The lid of our clear acrylic controller case has to come off between matches, and its 3 mm walls are too thin to screw into from above. Give each side wall something that an M3 lid screw can bite. From the corner where the wall's inner face meets the lid's underside, the screw's axis is 6 mm inward, at the middle of the wall's 140 mm length. The lid is 3 mm thick. Someone will tug at it with 50 N, shared by both sides. Nothing else is near. We need two a year; the case is used indoors and should stay see-through.

A small block of clear acrylic joins to the wall with the same solvent cement as the rest of the case, and hardly shows. It is laser-cut from 8 mm sheet as a 12 x 30 mm rectangle with one hole.

The 12 mm width puts the hole in its middle, 6 mm from the wall, with 4.5 mm of plastic left on either side. The 30 mm length gives a glued face of 30 x 8 = 240 mm². Half of the 50 N tug is then 0.1 MPa of shear in the joint, and its 6 mm lever adds 0.5 MPa of peel.

The hole goes right through the middle of the 12 x 30 mm face, since a plain block would leave the lid screw nothing to bite. It is cut at 2.5 mm and then tapped M3 over its whole depth. An M3 x 10 screw passes the 3 mm lid and has 7 mm of thread in the block, more than twice its diameter, which suits a soft material. It is only turned snug, and locked with varnish, since threadlocker cracks acrylic.

The part in build123d (millimetres):

```python
"""Lid cleat. The origin is the middle of its underside, z up: the lid's underside is at z = 8, and the wall's inner face at x = 6 or x = -6, since the block fits either side."""

from collections import defaultdict
from build123d import *

PITCH = {1.6: 0.35, 3: 0.5, 4: 0.7, 5: 0.8}
HOLES = defaultdict(list)


def drill_holes(piece):
    """Cuts the holes listed in HOLES, which is empty here, as the screw's hole is among the bores; a blind tapped hole would run on at its core size, and a reamed one would have a lead-in."""
    cutters = []
    for hole in HOLES[piece]:
        plane = Plane(hole.at, z_dir=hole.way)
        cutters.append(Solid.make_cylinder(hole.d / 2, hole.tap or hole.depth, plane))
        if 0 < hole.tap < hole.depth:
            cutters.append(Solid.make_cylinder((hole.d - PITCH[hole.d]) / 2, hole.depth - hole.tap, plane.offset(hole.tap)))
        if hole.ream:
            cutters.append(Solid.make_cone(hole.d / 2 + EDGE, hole.d / 2 - EDGE, 2 * EDGE, plane))
    if cutters:
        add(cutters, mode=Mode.SUBTRACT)


def anticlockwise(points):
    points = list(points)
    area = sum(a[0] * b[1] - b[0] * a[1] for a, b in zip(points, points[1:] + points[:1]))
    return points if area > 0 else points[::-1]


def oblong(x0, x1, y0, y1):
    return [(x0, y0), (x1, y0), (x1, y1), (x0, y1)]


EDGE = 0.3  # lead-in chamfers
piece = "Lid cleat"
outline = oblong(-6, 6, -15, 15)
thickness = 8
corner = 0
windows = ()
bores = [(0, 0, 2.5)]  # for the lid's screw: tapped M3 right through after cutting

with BuildPart() as part:
    with BuildSketch() as face:
        Polygon(*anticlockwise(outline), align=None)
        if corner:
            fillet(face.vertices(), corner)
        for x, y, width, height in windows:
            with Locations((x, y)):
                RectangleRounded(width, height, min(width, height, 12) / 4 if min(width, height) > 22 else 0.5, mode=Mode.SUBTRACT)
        for x, y, d in bores:
            with Locations((x, y)):
                Circle(d / 2, mode=Mode.SUBTRACT)
    extrude(amount=thickness)
    drill_holes(piece)

result = part.part
```
